- This part is the running surface and upper head of an air cylinder, 6 to 12 bar. It wears and must be replaceable.
- It stands on the housing's floor (datum). The housing has a thread M49 x 0.75 up to 6 mm, with a run-out 49.4 mm wide and 2 mm high at the floor, then a 49.2 mm bore. Its rim is at 24 mm.
- A flat plate lies on rim and liner. Closing air enters within 25 mm diameter, opening air by a 4 mm hole on a 42 mm circle, up to 1.5 mm off. An O-ring 30 x 1.5 parts them.
- Opening air must reach the floor under the piston.
- Piston: 8 mm stroke, guide band 44.85 mm across needing 0.15 mm of play, seal 45.6 mm as fitted. Closed, its opening stop is at 12.5 mm; a 26 mm hub stands 3 mm above that.
- The piston hits the head with 1.7 kN; the plate presses rim and liner with up to 10 kN.
- 1,500 a year.

A sliding seal wants a hard, smooth bore, so the liner is stainless 420, turned and milled, hardened to 46 HRC and ground to 45 mm. It is a cup, mouth down. Stop height plus stroke puts the head's underside at 20.5 mm, which leaves a head 3.5 mm thick. Its 28 mm hole clears the hub and takes the closing air.

The opening air gets a ring groove 4 mm wide on the 42 mm circle, so the angle of the plate's hole does not matter. Two slots lead out to the 0.6 mm gap round the 48 mm body, and they also take a pin spanner. Two flats, 46.8 mm apart, pass collar and thread, and notches 10 by 1 mm open the foot. Above the bore's lead-in, the wall at the flats is 0.9 mm: 1.2 × 22.5 / 0.9 = 30 MPa.

The thread is not ground after hardening, so it is cut 0.15 mm under size; the ground collar does the centring. The bore's mouth opens to 46.4 mm to lead the seal in.

The model, in build123d:

```python
"""Liner."""

from build123d import *

STROKE = 8
BORE_D = 45
OVERALL_L = 46  # of the whole air cylinder, up to the flat plate
EDGE = 0.3
LEAD = 0.5
CLOSE_PLAY = 0.05  # off the shaft
FREE_PLAY = 0.2
DISC_T = 2
PAD_H = 0.5
SHOULDER_Z = PAD_H + DISC_T
INNER_GROOVE_D = 30.4
INNER_GROOVE_W = 2.1
TOP_GROOVE_DEPTH = 1.1
BODY_D = 55
BODY_L = OVERALL_L - SHOULDER_Z
SOCKET_DEPTH = 11  # of the hollow under the housing's floor
FLOOR_T = 8.5
FLOOR_Z = SOCKET_DEPTH + FLOOR_T
MOUNT_D = 49
MOUNT_L = 6
JACKET_D = MOUNT_D + FREE_PLAY  # centres the liner's collar; above that the opening air runs down in it
BOSS_H = 1
STOP_D, STOP_H = 34, 0.5  # opening stop; keeps an air space over the piston
PISTON_T = 11
LINER_D, LINER_L = 48, BODY_L - FLOOR_Z
BORE_L = BOSS_H + PISTON_T + STOP_H + STROKE
BORE_LEAD_W, BORE_LEAD_L = 0.7, 2.2  # at the foot; it starts 0.8 wider than the fitted piston seal
BORE_RELIEF_D, BORE_RELIEF_W = 45.4, 1.5  # run-out for the grinding wheel
LINER_THREAD_L = MOUNT_L + LEAD
MOUNT_RELIEF_D = 47.8  # the thread's relief, diameter to DIN 76
COLLAR_D, COLLAR_Z, COLLAR_W = JACKET_D - CLOSE_PLAY, 8, 3  # behind the thread's relief
LINER_FLATS, FLATS_L = 46.8, 12  # two flats lead the opening air past collar and thread
INLET_W, INLET_H = 10, 1  # a notch in the foot under each flat
HEAD_HOLE_D = 28  # for the closing air, the piston's hub and the setting keys
FEED_CIRCLE_D, FEED_W, FEED_DEPTH = 42, 4, 1  # ring groove under the plate's 4 mm opening-air hole, which may lie 1.5 off
SLOT_DEPTH, SLOTS = 2, 2  # from the ring groove to the jacket; they also take the pin spanner
UPRIGHT = (Align.CENTER, Align.CENTER, Align.MIN)


def rim(piece, d, z):
    """The circular edges of diameter d at height z."""
    circles = piece.edges().filter_by(GeomType.CIRCLE)
    return [e for e in circles if abs(e.radius - d / 2) < 1e-4 and abs(e.arc_center.Z - z) < 1e-4]


def ring(inner_d, outer_d, z, width):
    """A plain ring that stands on z: what a groove takes away."""
    with BuildPart(mode=Mode.PRIVATE) as groove:
        with BuildSketch(Plane.XY.offset(z)):
            Circle(outer_d / 2)
            Circle(inner_d / 2, mode=Mode.SUBTRACT)
        extrude(amount=width)
    return groove.part


collar_top = COLLAR_Z + COLLAR_W
with BuildPart() as liner:
    with BuildSketch(Plane.XZ):
        Polygon((BORE_D / 2 + BORE_LEAD_W, 0), (MOUNT_D / 2, 0), (MOUNT_D / 2, LINER_THREAD_L), (MOUNT_RELIEF_D / 2, LINER_THREAD_L),
                (MOUNT_RELIEF_D / 2, COLLAR_Z), (COLLAR_D / 2, COLLAR_Z), (COLLAR_D / 2, collar_top),
                (LINER_D / 2, collar_top + (COLLAR_D - LINER_D) / 2), (LINER_D / 2, LINER_L), (HEAD_HOLE_D / 2, LINER_L),
                (HEAD_HOLE_D / 2, BORE_L), (BORE_D / 2, BORE_L), (BORE_D / 2, BORE_LEAD_L), align=None)
    revolve(axis=Axis.Z)
    chamfer(rim(liner, MOUNT_D, 0), LEAD)
    chamfer(rim(liner, COLLAR_D, COLLAR_Z) + rim(liner, LINER_D, LINER_L), EDGE)
    chamfer(rim(liner, HEAD_HOLE_D, BORE_L) + rim(liner, HEAD_HOLE_D, LINER_L), EDGE)
    add(ring(STOP_D, BORE_RELIEF_D, BORE_L - BORE_RELIEF_W, BORE_RELIEF_W), mode=Mode.SUBTRACT)
    add(ring(INNER_GROOVE_D, INNER_GROOVE_D + 2 * INNER_GROOVE_W, LINER_L - TOP_GROOVE_DEPTH, TOP_GROOVE_DEPTH), mode=Mode.SUBTRACT)
    add(ring(FEED_CIRCLE_D - FEED_W, FEED_CIRCLE_D + FEED_W, LINER_L - FEED_DEPTH, FEED_DEPTH), mode=Mode.SUBTRACT)
    with BuildSketch(Plane.XY.offset(LINER_L)), PolarLocations(LINER_D / 2, SLOTS):
        SlotCenterToCenter(LINER_D - FEED_CIRCLE_D, FEED_W)
    extrude(amount=-SLOT_DEPTH, mode=Mode.SUBTRACT)
    with BuildSketch():
        Circle(BODY_D / 2)
        Rectangle(LINER_FLATS, BODY_D, mode=Mode.SUBTRACT)
    extrude(amount=FLATS_L, mode=Mode.SUBTRACT)
    Box(BODY_D, INLET_W, INLET_H, align=UPRIGHT, mode=Mode.SUBTRACT)

result = liner.part
```
